This hub joins a side brush to the shaft of its gear motor under a carpet robot, 400 a year at two a robot. Heights count upward from the shaft's lower end: the shaft is 10 mm thick with a flat 4 mm from its axis over the first 20 mm, the brush has a hexagon socket of 19.25 mm across flats between −32 and −26 above a 6 mm floor, through which an M6 × 16 screw comes from below, and the guard's roof leaves room up to 23. A fitter must reach any fastening on the shaft through an 8 mm hole in the guard at height 10, while hair, water and grit surround the hub and the motor gives 1.8 N m, or 4 N m when the brush jams.

The brush asks for a hexagon, so I start from 19.05 mm hexagon bar of 6061, which needs only facing, chamfers and holes. That leaves 0.2 mm of play in the socket, and the brush slips on by hand. Anodising protects it from detergent.

The hub is 54 mm long, from the socket's floor to 1 mm under the guard's roof. A 10.02 mm bore, 24 mm deep, takes the shaft with 2 mm to spare at its end. From below, an M6 thread 14 mm deep receives the 10 mm of screw that pass the brush's floor.

An M4 set screw in the middle of one flat stands level with the guard's hole and presses on the shaft's flat. The wall there is 4.5 mm thick, enough for about six turns of thread. This single screw must pass 4 N m in a jam. That is its weak point, and it has to be tested.

CAD program (CadQuery, mm):

```python
"""Brush hub. z counts upward from the floor; the shaft's lower end, from which the brief counts, is at z = 70."""

import math
import cadquery as cq

HUB_AF, HUB_Z, HUB_SCREW_Z = 19.05, (38, 92), 80

z0, z1 = HUB_Z

turned = (
    cq.Workplane("XZ")
    .polyline([(0, z0), (9, z0), (12, z0 + 3), (12, z1 - 3), (9, z1), (0, z1)])
    .close()
    .revolve(360, (0, 0, 0), (0, 1, 0))
)
screw_hole = (
    cq.Workplane("YZ", origin=(0, 0, HUB_SCREW_Z))
    .circle(4 / 2)
    .extrude(12)
    .rotate((0, 0, 0), (0, 0, 1), 30)
)

result = (
    cq.Workplane("XY", origin=(0, 0, z0))
    .polygon(6, 2 * HUB_AF / math.sqrt(3))
    .extrude(z1 - z0)
    .intersect(turned)
    .faces(">Z").workplane(origin=(0, 0, z1)).hole(10.02, 24)
    .faces("<Z").workplane(origin=(0, 0, z0)).hole(6, 14)
    .cut(screw_hole)
)
```
